On a portable car charger the electrical rating has to be readable while the lead lies coiled. This part carries the print, on a flat area of at least 70 x 20 mm, and sits on a 10.5 mm cable with a soft, slightly compressible jacket. It should go on by hand at any point of a finished cable, stay where it is put, and come off again without marking the jacket. It lives outdoors and in a car boot, from -10 to 40 °C, and carries no load beyond knocks. 30,000 a year.

I make the tag as one polypropylene moulding, since PP takes repeated flexing and shrugs off water. It must be a UV-stabilised impact copolymer: plain PP turns brittle near 0 °C and crumbles in sunlight. Ink holds on PP only if the face is flame or corona treated first. The print goes on a plate 78 x 23.5 mm and 1.6 thick, with rounded corners.

A flat stem, 12 mm wide, runs from the plate down past the cable and lies against it. Behind the stem is the hook: a ring 4 mm wide and 1.2 thick, open at the bottom. Its bore is 10.2 mm on a 10.5 mm cable, so it grips lightly and doesn't slide. The opening is 8.5 mm; the hook springs and the jacket gives a little as it snaps over. Keeping the hook narrow keeps that force within reach of a thumb, while the wider stem steadies the plate.

The inner edges of the hook's two tips are rounded to 0.3 mm. Cut off flat, the tips would end in sharp edges of about 50°, which can score the jacket as the tag goes on and comes off. The rounding widens the opening from 7.9 mm to 8.5 mm, still 2 mm less than the cable.

The mould parts at the back of the plate, and one slide, moving along the cable's direction, forms the inside of the hook, its rounded tips and the wedge between its top and the stem.

CAD program (FreeCAD, mm):

```python
"""Rating tag. A plate on a flat stem, which lies against the cable; a narrow hook behind the stem snaps over it."""

import FreeCAD as App
import Part
from FreeCAD import Vector
import math

CABLE_D = 10.5
TAG_W, TAG_H, TAG_STEM, TAG_RISE, TAG_DROP, TAG_T = 78, 23.5, 12, 17.5, 6, 1.6
HOOK_W, HOOK_T, HOOK_BORE, HOOK_TIP_Z, HOOK_TIP_R = 4, 1.2, 10.2, -3.2, 0.3


def rounded_rectangle(width, z_min, z_max, radius, y, inset):
    """Wire in the plane at y, centred on x = 0, with all sides moved in by inset."""
    x = width / 2 - inset
    z0, z1 = z_min + inset, z_max - inset
    r = radius - inset
    m = r * (1 - math.sqrt(0.5))  # from the sharp corner to the middle of the arc

    def line(xa, za, xb, zb):
        return Part.LineSegment(Vector(xa, y, za), Vector(xb, y, zb)).toShape()

    def arc(xa, za, xm, zm, xb, zb):
        return Part.Arc(Vector(xa, y, za), Vector(xm, y, zm), Vector(xb, y, zb)).toShape()

    return Part.Wire([
        line(-x + r, z0, x - r, z0),
        arc(x - r, z0, x - m, z0 + m, x, z0 + r),
        line(x, z0 + r, x, z1 - r),
        arc(x, z1 - r, x - m, z1 - m, x - r, z1),
        line(x - r, z1, -x + r, z1),
        arc(-x + r, z1, -x + m, z1 - m, -x, z1 - r),
        line(-x, z1 - r, -x, z0 + r),
        arc(-x, z0 + r, -x + m, z0 + m, -x + r, z0),
    ])


def tapered_plate(width, z_min, z_max, radius, taper=3):
    """Plate from the cable out to -y, narrowing by the taper on all sides."""
    y = -CABLE_D / 2
    inset = TAG_T * math.tan(math.radians(taper))
    back = rounded_rectangle(width, z_min, z_max, radius, y, 0)
    front = rounded_rectangle(width, z_min, z_max, radius, y - TAG_T, inset)
    return Part.makeLoft([back, front], True, True)


# Hook: a ring around the x axis, open at the bottom
hook = Part.makeCylinder(HOOK_BORE / 2 + HOOK_T, HOOK_W).cut(Part.makeCylinder(HOOK_BORE / 2, HOOK_W))
hook.Placement = App.Placement(Vector(-HOOK_W / 2, 0, 0), App.Rotation(Vector(0, 1, 0), 90))
below = Part.makeBox(2 * HOOK_W, 2 * HOOK_BORE, HOOK_BORE, Vector(-HOOK_W, -HOOK_BORE, HOOK_TIP_Z - HOOK_BORE))
hook = hook.cut(below)

# Round the inner edges of both tips, which would score the jacket
tips = [e for e in hook.Edges if abs(e.CenterOfMass.x) < 0.01 and abs(e.CenterOfMass.y) < HOOK_BORE / 2]
hook = hook.makeFillet(HOOK_TIP_R, tips)

# Stem and plate
stem = tapered_plate(TAG_STEM, -TAG_DROP, TAG_RISE + TAG_H / 2, 1)
plate = tapered_plate(TAG_W, TAG_RISE, TAG_RISE + TAG_H, 3)

result = plate.fuse(stem).removeSplitter().fuse(hook).removeSplitter()
Part.show(result)
```
